A hinged jaw closes round a pole's end. One hinge point sits on its operating lever; this part is the second, farther along the pole. Ten a year.

Datum is the pole's axis, with the plane where the two half shells meet.
- The jaw's half shell has an outside diameter of 80 mm. The fixed half shell opposite has the same.
- The hinge axis is parallel to the pole, in the meeting plane, 56 mm from datum. It carries a dry bush, 18 mm outside and 15 mm long.
- A 30 mm round tube on the hinge axis joins this part to the lever.
- A fixed ear stands beside it. Between that ear and the tube there is 15.5 mm.

The jaw opens about 45 degrees. If it shuts on an obstacle at its far end, this hinge point takes up to 4.5 kN. Both hinge bores must line up.

The room along the pole allows a 15 mm plate with 0.5 mm of play, and that also matches the bush. It is laser cut in S355 and welded to the shell and the tube.

The eye has a radius of 15 mm. That matches the 30 mm tube for welding and stays 1 mm clear of the fixed shell, whose surface is 16 mm from the hinge axis. The bush's 18 mm bore leaves 6 mm of wall: 4,500 / (2 × 6 × 15) = 25 MPa.

From the eye the plate widens along the jaw's side of the meeting plane. Its inner edge is cut to the shell's 80 mm circle and hugs it for about 46 degrees, or 32 mm on each face. On both, the 6 mm nearest the hinge stay bare, which leaves 26 mm of weld on each. Toward the lever the tube stands there, 1 to 4 mm from the shell, and leaves no room for the fillet. On the other face the fixed ear's eye also has a radius of 15 mm, and with 0.5 mm of play it would rub on a bead there. The fillets are 5 mm at most.

Welding would pull a finished bore out of line. The eye is therefore drilled and reamed afterwards, in one pass with the lever's.

The model, in CadQuery:

```python
"""Jaw ear."""

import math
import cadquery as cq

SHELL_D = 80
HINGE_R = 56
HINGE_EYE = 15
HINGE_BUSH = (16, 18, 15)
HINGE_EAR_T = 15


def polar(r, angle):
    return r * math.cos(math.radians(angle)), r * math.sin(math.radians(angle))


def disc(x, d):
    """A round plate of the ear's thickness, centred on (x, 0)."""
    return cq.Workplane("XY").center(x, 0).circle(d / 2).extrude(HINGE_EAR_T / 2, both=True)


hole = HINGE_BUSH[1]
eye_x, eye_y = polar(HINGE_EYE, 120)

result = (
    cq.Workplane("XY")
    .polyline([
        (HINGE_EYE - HINGE_R, 0),
        polar(SHELL_D / 2 - 2, 160),
        polar(SHELL_D / 2 - 2, 130),
        polar(SHELL_D / 2 + 5, 130),
        (eye_x - HINGE_R, eye_y),
        (-HINGE_R, 0),
    ])
    .close()
    .extrude(HINGE_EAR_T / 2, both=True)
    .union(disc(-HINGE_R, 2 * HINGE_EYE))
    .cut(disc(0, SHELL_D))
    .cut(disc(-HINGE_R, hole))
)
```
